This lever joins a brake pedal's pad to its pivot and pushes the master cylinder's rod. From the pivot, a steel hub 20 mm in diameter, the pad's middle lies 145 mm toward the driver and 152 mm down, and the pad slopes 28° down toward the driver. The rod's 8 mm pin, in a fork 8.6 mm wide, moves in a straight line 60 mm below the pivot, from 9.5 mm behind it to 9.5 mm ahead, while the pedal swings 18°. It must survive a panic push of 1,000 N square to the pad; one goes into each of 100 vehicles a year.

The fork settles the thickness: 8 mm plate runs in it with 0.6 mm of play. Everything else is outline, so the lever is laser-cut from S355 in one piece, and no tool is needed for 100 a year.

The pin moves straight while the lever turns, so its distance from the pivot changes between 60 and 60.75 mm. A round hole would jam. The slot is 8.3 mm wide and 12 mm long and points at the pivot, which lets the pin slide and leaves room for tolerances.

The plate is broad between hub and slot, where rod and foot pull against each other. Below that it narrows to a neck about 24 mm deep. There the panic push bends it by some 104 Nm, about 130 MPa.

The lower end hooks toward the driver and finishes in a straight edge 30 mm long at 28°, on which the pad is welded. The hub's hole is 20.2 mm, a slip fit for welding.

The part in CadQuery (millimetres):

```python
"""Brake lever."""

from math import cos, radians, sin, tan
import cadquery as cq

BRAKE_SWING = 18
BRAKE_CRANK = 60
PEDAL_T = 8
PEDAL_HUB_D = 20
BRAKE_STROKE = 2 * BRAKE_CRANK * tan(radians(BRAKE_SWING / 2))
PAD_AT = (145, -152)
PAD_SLOPE = 28


def outline(points, thickness):
    """A plate through the points, centred on XY; a third number rounds that corner."""
    plate = cq.Workplane("XY").polyline([p[:2] for p in points]).close().extrude(thickness / 2, both=True)
    for x, y, radius in (p for p in points if len(p) > 2):
        plate = plate.edges("|Z").edges(cq.selectors.NearestToPointSelector((x, y, 0))).fillet(radius)
    return plate


pad = cq.Vector(*PAD_AT)
along = cq.Vector(cos(radians(PAD_SLOPE)), -sin(radians(PAD_SLOPE)))
toe, heel = pad - along * 8, pad + along * 22

lever = outline(
    [
        (-18, 18, 16),
        (16, 18, 14),
        (76, -62, 20),
        (86, -128, 12),
        (112, -152, 12),
        (toe.x, toe.y),
        (heel.x, heel.y),
        (118, -176, 22),
        (66, -142, 24),
        (52, -76, 10),
        (-6, -78, 12),
        (-18, -20, 20),
    ],
    PEDAL_T,
)
hub_hole = cq.Workplane("XY").circle((PEDAL_HUB_D + 0.2) / 2).extrude(PEDAL_T, both=True)
slot = (
    cq.Workplane("XY")
    .center(BRAKE_STROKE / 2, -BRAKE_CRANK)
    .slot2D(12, 8.3, BRAKE_SWING / 2 + 90)
    .extrude(PEDAL_T, both=True)
)

result = lever.cut(hub_hole).cut(slot)
```
